- Job: a fixed point inside a drone's body to which one screw pulls both halves of the plastic cover.
- Datum: underside of the upper frame plate, on the axis of its 3.4 mm hole. x points outward, z up.
- Upper plate: 1.5 mm thick. An M3 × 8 button screw comes down through the hole.
- Cover: a flat tab's inner face stands upright at x = 5. An M3 screw enters there at z = −29.8, rising 3° as it goes inward, and reaches to about x = 0.
- Room: the lower frame plate lies at z = −44 and must not be touched.
- Load: the screws' clamping force, and vibration from two-bladed rotors at up to 3,900 rpm: up to 65 Hz from imbalance and up to 130 Hz from the blades.
- Environment: spray mist and rinsing water.
- Number: 1,500 a year.

The post needs one flat face 5 mm from its axis and two threads nearly at right angles. Square 10 mm bar gives that face without milling, so the post is sawn from 6061, drilled, tapped, tumbled and anodised against the spray.

The top thread is M3, 8 mm deep. The plate's screw uses 6.5 mm of it. The side thread goes right through, so there is no blind bottom to clear of chips. It is drilled 3° off square to follow the cover screw, which gets nearly 5 mm of thread. There are 3.5 mm of metal on each side of it.

At 38 mm long, the post leaves almost 7 mm of bar below the side thread and ends 6 mm above the lower plate. It hangs from the upper plate alone.

The model, in CadQuery:

```python
"""Cover post."""

import math
import cadquery as cq

TAP_DRILL = {3: 2.5, 4: 3.3, 5: 4.2}
PITCH = {3: 0.5, 4: 0.7, 5: 0.8}
FLAT_R = 162
SHELL_DRAFT = 3
COVER_SCREW_Z = -8
TAB_R = 157.5
POST, POST_L, POST_TAP = 10, 38, 8
PLATE_GAP = 44
PLATE_Z = PLATE_GAP / 2


def sin(degrees):
    return math.sin(math.radians(degrees))


def cos(degrees):
    return math.cos(math.radians(degrees))


def tan(degrees):
    return math.tan(math.radians(degrees))


def tapped(m, depth):
    """A blind tapped hole: the thread, and the core hole three pitches deeper."""
    core_r = TAP_DRILL[m] / 2
    core_depth = depth + 3 * PITCH[m]
    return (
        cq.Workplane("XZ")
        .polyline([
            (0, 0),
            (m / 2, 0),
            (m / 2, -depth),
            (core_r, -depth),
            (core_r, -core_depth),
            (0, -core_depth - core_r / tan(59)),
        ])
        .close()
        .revolve(360, (0, 0), (0, 1))
    )


def cover_screw():
    """Where a cover screw's washer bears on the cover, from the middle of the drone's body, and the way the screw points."""
    return (FLAT_R + COVER_SCREW_Z * tan(SHELL_DRAFT), 0, COVER_SCREW_Z), (-cos(SHELL_DRAFT), 0, sin(SHELL_DRAFT))


at, way = cover_screw()
screw_hole = (
    cq.Workplane(cq.Plane(
        origin=cq.Vector(*at) - cq.Vector(TAB_R - POST / 2, 0, PLATE_Z),
        xDir=(0, 1, 0),
        normal=way,
    ))
    .circle(3 / 2)
    .extrude(2 * POST)
)

result = (
    cq.Workplane("XY", origin=(0, 0, -POST_L))
    .box(POST, POST, POST_L, centered=(True, True, False))
    .cut(tapped(3, POST_TAP))
    .cut(screw_hole)
)
```
